Wanted: the back half of a toy owl's head shell. The head swings 18° each way about an axis that passes through the datum and rises 20° toward the face. y points back, z up, in mm.

- Face shell: meets at y 0; ball of radius 20.4 below, crown 17.3 high. Its lip is 0.65 wide and 0.7 high, 0.85 under the skin.
- Two 1.7 screws from behind at x ±16, z 3 clamp frame ears between y 1 and 2.2.
- Body: a collar round the head, 20.95 from the datum.
- A fixed 2.8 pin along y crosses the shell at y 18.5, z −6.7. It must bear only when a hand twists or nods the head, with up to 19 N.
- The neck passes through the underside. Its stops, at x ±6.4 and reaching up to z −17.3, must meet the shell just past full swing.
- 50,000 a year.

ABS suits a visible shell that gets knocked. I mould it with a 1.5 mm wall, drawn backward from the seam, where a groove takes the face's lip with 0.05 mm of play.

The neck opening is a cone of 38° half angle about the datum. At 18° of swing its inner edge comes down to x 6.8, just outside the stops, so a little more swing brings it against them.

The nape pin crosses the shell on the swing axis, so a round hole stays centred on it. At 3.5 mm the hole leaves 0.35 mm all round with the head upright. The pin lies 20° off the axis, so at full swing the hole stands 6° askew to it; over the wall's depth that takes 0.1 mm, and 0.25 mm is left in normal motion. A hand closes that gap, and 19 N on 2.8 × 1.5 mm of wall is under 5 MPa.

Each screw sits in a 3.5 mm well inside a 5.3 mm tube, whose end presses the frame's ear at y 2.2. The floor of the well is 1.2 mm thick, and a block ties the tube to the side wall. Pins of the cavity form the wells.

The model, in OpenSCAD:

```openscad
// Rear head.

$fn = 96;

WALL = 1.5;
DRAFT = 0.7;  // degrees
// stepped seam of the shells
LIP_WIDE = 0.65;
LIP_HIGH = 0.7;
LIP_PLAY = 0.05;
BOSS_D = 3.4;
PASS_D = 1.9;
WELL_D = 3.5;
WELL_FLOOR = 1.2;
TUBE_D = 5.3;
EAR_THICK = 1.2;
BODY_R = 20.5;
HEAD_R = 20.4;
CROWN_HIGH = 17.3;
NECK_OPENING = 38;  // half angle
HEAD_SCREW_X = 16;
HEAD_SCREW_Z = 3;
HEAD_EAR_Y = 1;
NAPE_PIN_D = 2.8;
NAPE_PIN_PLAY = 0.7;
HINGE_RISE = 20;
eps = 0.01;

function polar(centre, radius, angle) = centre + radius * [cos(angle), sin(angle)];

NAPE_PIN_AT = polar([0, 0], HEAD_R - WALL / 2, -HINGE_RISE);  // y, z from the pivot
foot_y = HEAD_EAR_Y + EAR_THICK;

// A round boss or hole of diameter d at start, along +Y. It narrows along its way; with a negative taper it widens.
module stud(start, d, long, taper = DRAFT) {
    translate(start)
        rotate([-90, 0, 0])
            cylinder(h = long, r1 = d / 2, r2 = d / 2 - long * tan(taper));
}

// Half the section of an egg, from two quarter ellipses.
module egg_half(radius, below, above) {
    polygon([
        for (i = [-$fn / 4 : $fn / 4])
            let (a = i * 360 / $fn)
            [radius * cos(a), (a < 0 ? below : above) * sin(a)]
    ]);
}

module head_section(inset) {
    egg_half(HEAD_R - inset, HEAD_R - inset, CROWN_HIGH - inset);
}

// The strip of a shell's section that lies between two depths under its skin.
module section_band(outer, inner) {
    difference() {
        head_section(outer);
        head_section(inner);
    }
}

// The strip on both sides of the seam.
module seam_band(outer, inner) {
    for (side = [0, 1])
        mirror([side, 0])
            section_band(outer, inner);
}

// The counterbore and hole of a screw that comes from behind.
module screw_well(x, z, foot_y) {
    stud([x, foot_y + WELL_FLOOR, z], WELL_D, BODY_R, -DRAFT);
    stud([x, foot_y - eps, z], PASS_D, WELL_FLOOR + 2 * eps, 0);
}

// The rear half of the head, inset under its skin.
module head_form(inset) {
    rotate_extrude(angle = 180)
        head_section(inset);
}

module neck_opening() {
    translate([0, 0, -HEAD_R - 1])
        cylinder(h = HEAD_R / 2 + 1,
                 r1 = (HEAD_R + 1) * tan(NECK_OPENING),
                 r2 = HEAD_R / 2 * tan(NECK_OPENING));
}

// The web between a screw tube and the shell, narrower at its foot by its draft.
module ear() {
    wide = HEAD_R - HEAD_SCREW_X;
    long = HEAD_R / 2 - foot_y;
    slope = 2 * long * tan(DRAFT);
    translate([HEAD_SCREW_X + wide / 2, HEAD_R / 2, HEAD_SCREW_Z])
        rotate([90, 0, 0])
            linear_extrude(height = long, scale = [1 - slope / wide, 1 - slope / BOSS_D])
                square([wide, BOSS_D], center = true);
}

module fittings() {
    intersection() {
        for (side = [0, 1])
            mirror([side, 0, 0]) {
                stud([HEAD_SCREW_X, foot_y, HEAD_SCREW_Z], TUBE_D, HEAD_R, -DRAFT);
                ear();
            }
        head_form(WALL / 2);
    }
}

module shell() {
    lip = LIP_HIGH + 2 * LIP_PLAY;
    difference() {
        union() {
            difference() {
                rotate_extrude(angle = 180)
                    section_band(0, WALL);
                translate([0, lip, 0])
                    rotate([90, 0, 0])
                        linear_extrude(height = lip + eps)
                            seam_band(WALL - LIP_WIDE - LIP_PLAY, WALL + 0.3);
            }
            fittings();
        }
        neck_opening();
        for (side = [-1, 1])
            screw_well(side * HEAD_SCREW_X, HEAD_SCREW_Z, foot_y);
        stud([0, NAPE_PIN_AT[0] - 2 * WALL, NAPE_PIN_AT[1]], NAPE_PIN_D + NAPE_PIN_PLAY, 4 * WALL, 0);
    }
}

shell();
```
